A desktop disc printer collects waste ink in a box that slides out through its rear panel. This part shuts that opening. Sizes are in mm, x from the cabinet's middle, z from the table.

- The opening runs from x -83.5 to 153.5 and from z 48, the panel's lower edge, up to 80.5.
- The panel has M3 threads at (-89, 70) and (159, 70), for thumb screws.
- The box's pull, x 15 to 55 and z 49.5 to 63.5, ends 0.2 short of the panel's outer face. The part keeps the box in when the printer is carried on its back: about 1 kg, 10 N.
- Below the panel, a drawer's tunnel lies open between plinth legs at x -122.5 and 98. Screen it, with no gap beside the screen over 45 wide.
- Room: a vent starts at z 82; screw heads 5.5 across sit at (-110, 56) and (169, 56).
- Hirers remove it without tools. 3,000 a year.

One flat sheet can do both jobs, so there is nothing to bend. I cut it by laser from 1.0 mm galvanised steel, which needs no paint at the back and no die at 3,000 a year.

The upper part runs from x -94 to 164, which laps the opening by 10.5 mm on each side and carries the screw holes. Its top edge, at z 81.7, laps by 1.2 mm and stays just under the vent. Two 3.4 mm holes pass the M3 thumb screws. The box's pull bears on the sheet itself, so the box needs no latch; 10 N shared by two screws is little.

A tongue hangs down from x -85 to 88 and ends at z 14, clear of the table. The gaps left beside it are 37.5 and 10 mm. The tongue has a slot 133 x 5 mm, and the upper part a 13 mm hole. Corners are rounded by 1 to 2 mm for the hands that take it off. That does not blunt the sheet's edges, which come sharp from the laser, so I have all of them, slot and holes too, deburred and broken by 0.1 to 0.3 mm on both faces. The program draws them square and carries this as a note. At most 0.3 mm of zinc is lost along each edge, and the zinc beside it still protects the steel there.

CAD program (build123d, mm):

```python
"""Waste cover. Shuts the waste box in; its tongue closes the drawer's tunnel."""

import math
from build123d import *

SKIN_T = 1.0
DEPTH = 428
BASE_Z = 48
REAR_Y = 426
HATCH, HATCH_SCREWS = (-83.5, 153.5, 80.5), [(-89, 70), (159, 70)]  # x, x, z: the waste box is drawn out through it


def polar(r, angle, about=(0, 0)):
    return (about[0] + r * math.cos(math.radians(angle)), about[1] + r * math.sin(math.radians(angle)))


CUT = Mode.SUBTRACT


def across(axis, at):
    return {"x": Plane((at, 0, 0), (0, 1, 0), (1, 0, 0)), "y": Plane((0, at, 0), (1, 0, 0), (0, -1, 0)), "z": Plane((0, 0, at))}[axis]


def bar(a, b, w):
    """A bar with round ends about a and b."""
    angle = math.degrees(math.atan2(b[1] - a[1], b[0] - a[0]))
    return [(*polar(w / math.sqrt(2), angle + turn, end), w / 2) for end, turn in ((a, 135), (a, 225), (b, -45), (b, 45))]


def bend_at(a, b, c):
    """Unit directions into and out of corner b, and the sine of its turn to the left."""
    into, out = (Vector(*b[:2]) - Vector(*a[:2])).normalized(), (Vector(*c[:2]) - Vector(*b[:2])).normalized()
    return into, out, into.cross(out).Z


def inset(corners, by):
    """The outline with every edge moved inward."""
    ring = list(zip([corners[-1], *corners[:-1]], corners, [*corners[1:], corners[0]]))
    way = math.copysign(1, sum(b[0] * c[1] - c[0] * b[1] for _, b, c in ring))
    moved = []
    for a, b, c in ring:
        into, out, turn = bend_at(a, b, c)
        shift = Vector(0, 0, way * by).cross(into + out) / (1 + into.dot(out))
        r = b[2] if len(b) > 2 else 0
        moved.append((b[0] + shift.X, b[1] + shift.Y, max(r - math.copysign(1, turn * way) * by, 0.2) if r else 0))
    return moved


def sketch(corners, plane=Plane.XY):
    rounds = []
    for a, b, c in zip([corners[-1], *corners[:-1]], corners, [*corners[1:], corners[0]]):
        into, out, _ = bend_at(a, b, c)
        r, tip, half = b[2] if len(b) > 2 else 0, Vector(*b[:2]), math.radians(into.get_angle(out)) / 2
        crown = tip + (out - into).normalized() * r * (1 / math.cos(half) - 1) if r else None
        rounds.append((tip - into * r * math.tan(half), crown, tip + out * r * math.tan(half)))
    with BuildSketch(plane) as outline:
        with BuildLine():
            for (start, crown, end), following in zip(rounds, [*rounds[1:], rounds[0]]):
                if crown is not None:
                    ThreePointArc(start, crown, end)
                if (following[0] - end).length > 1e-5:
                    Line(end, following[0])
        make_face()
    return outline.sketch


def lofted(first, last, start, end, axis="z", mode=Mode.ADD):
    return loft([sketch(first, across(axis, start)), sketch(last, across(axis, end))], ruled=True, mode=mode)


def pad(corners, start, end, axis="z", draft=0, mode=Mode.ADD):
    """An extrusion from start to end, which narrows toward its end by the draft."""
    if draft:
        return lofted(corners, inset(corners, abs(end - start) * math.tan(math.radians(draft))), start, end, axis, mode)
    return extrude(sketch(corners, across(axis, start)), amount=end - start, dir=[float(axis == k) for k in "xyz"], mode=mode)


def posts(spots, d, start, end, axis="z", draft=0, mode=Mode.ADD):
    """Round bosses or holes, d across at their start."""
    length, plane = abs(end - start), across(axis, start)
    way = Vector(*[math.copysign(axis == k, end - start) for k in "xyz"])
    with Locations(*[Plane(plane.from_local_coords(spot[:2]), z_dir=way).location for spot in spots]):
        if draft:
            Cone(d / 2, d / 2 - length * math.tan(math.radians(draft)), length, align=(Align.CENTER, Align.CENTER, Align.MIN), mode=mode)
        else:
            Cylinder(d / 2, length, align=(Align.CENTER, Align.CENTER, Align.MIN), mode=mode)


def holes(spots, d, start, end, axis="z", draft=0):
    posts(spots, d, start, end, axis, draft, CUT)


CLEARANCE = {2.2: 2.6, 2.5: 2.9, 2.9: 3.4, 3: 3.4, 4.8: 5.3}

x0, x1, top, y0 = HATCH_SCREWS[0][0] - 5, HATCH_SCREWS[1][0] + 5, HATCH[2] + 1.2, REAR_Y + SKIN_T
# Deburr all edges, slot and holes too, and break them by 0.1 to 0.3 on both faces: bare hands take the cover off
with BuildPart() as cover:
    pad([(x0, BASE_Z, 2), (-85, BASE_Z, 1), (-85, 14, 2), (88, 14, 2), (88, BASE_Z, 1), (x1, BASE_Z, 2), (x1, top, 2), (x0, top, 2)], y0, DEPTH, "y")
    pad(bar((-62, 34), (66, 34), 5), y0, DEPTH, "y", mode=CUT)
    holes([(129, 72)], 13, y0, DEPTH, "y")
    holes(HATCH_SCREWS, CLEARANCE[3], y0, DEPTH, "y")

result = cover.part
```
